In a twelve-slot servo motor the inner part of the stator core carries the coils. They arrive already wound and slide on from outside. A separate outer ring then closes the magnetic path. This is the repeating layer of that inner part.
- Coil formers: twelve, 30° apart, each with a hole 9.2 mm wide at its outer end and 9.4 mm at its inner end, lying between radius 39.15 and 52.45 mm.
- Outer ring: twelve notches, 8.98 mm wide, with floors at radius 53.5 mm. The joint must be tight.
- Rotor: 73.5 mm across; leave at least 0.5 mm of air all round.
- The field alternates at up to 250 Hz.
- All twelve teeth must stay in place while the coils go on.
- The layers build a core 70 mm long, handled as one piece: 139 of them and one end sheet, a separate part, which must not lock to the next core.
- 2.78 million a year.

Coils that come from outside need teeth with parallel sides and no head at the outer end. Each tooth is 9 mm wide, which leaves at least 0.1 mm a side in its former. It ends at radius 53.52 mm, 0.02 mm tight in the yoke's notch both across and at the tip. Chamfers of 0.25 mm lead it into its former and clear the notch's corners. The yoke goes on warm, along the axis.

At the bore the teeth widen into shoes and join through bridges 0.55 mm thick. The bridges hold the ring together and let the 74.6 mm bore be punched round in one stroke. They also short-circuit some flux, but each has only a sixteenth of a tooth's width, so it saturates early.

The sheet is electrical steel, 0.5 mm thick to limit eddy currents, and stamped in a progressive die. A half-sheared dimple in each tooth, 2 mm across and 0.25 mm deep, presses into the next sheet. The end sheet has holes there instead, so the core leaves the die as one pack, free of the next.

The part in CadQuery (millimetres):

```python
"""Stator lamination."""

from math import cos, radians, sin
import cadquery as cq

TOOTH_FIT = 0.02
SLOTS = 12
SHEET_T = 0.5
STATOR_BORE = 74.6
TOOTH_PITCH = 360 / SLOTS
TOOTH_ANGLES = [TOOTH_PITCH * (k + 0.5) for k in range(SLOTS)]
TOOTH_W = 9
SHOE_U = 39.1
TOOTH_TIP_U = 53.5
BRIDGE_W = 4
BRIDGE_T = 0.55
DIMPLE_D, DIMPLE_H, DIMPLE_FIT = 2, 0.25, 0.01  # half-sheared dimples lock each sheet to the next in the die
TOOTH_DIMPLE_R = 48


def polar(r, angle):
    return r * cos(radians(angle)), r * sin(radians(angle))


def ring_of(r, angles):
    return [polar(r, a) for a in angles]


TOOTH_DIMPLES = ring_of(TOOTH_DIMPLE_R, TOOTH_ANGLES)


def turned(point, angle):
    (x, y), (c, s) = point, polar(1, angle)
    return x * c - y * s, x * s + y * c


def tooth_ring_plan():
    """Twelve straight teeth, tied at the bore by bridges so thin that they saturate."""
    tip, bridge = TOOTH_TIP_U + TOOTH_FIT, STATOR_BORE / 2 + BRIDGE_T
    half_w, c = TOOTH_W / 2, SHEET_T / 2
    tooth = [(SHOE_U, -half_w), (tip - c, -half_w), (tip, -half_w + c),
             (tip, half_w - c), (tip - c, half_w), (SHOE_U, half_w),
             *[turned((bridge, y), TOOTH_PITCH / 2) for y in (-BRIDGE_W / 2, BRIDGE_W / 2)]]
    outline = [turned(corner, a) for a in TOOTH_ANGLES for corner in tooth]
    return cq.Workplane("XY").polyline(outline).close().moveTo(0, 0).circle(STATOR_BORE / 2)


dimples = TOOTH_DIMPLES

sockets = cq.Workplane("XY").pushPoints(dimples).circle(DIMPLE_D / 2).extrude(DIMPLE_H)
bosses = (
    cq.Workplane("XY", origin=(0, 0, SHEET_T))
    .pushPoints(dimples)
    .circle((DIMPLE_D + DIMPLE_FIT) / 2)
    .extrude(DIMPLE_H)
)

result = tooth_ring_plan().extrude(SHEET_T).cut(sockets).union(bosses)
```
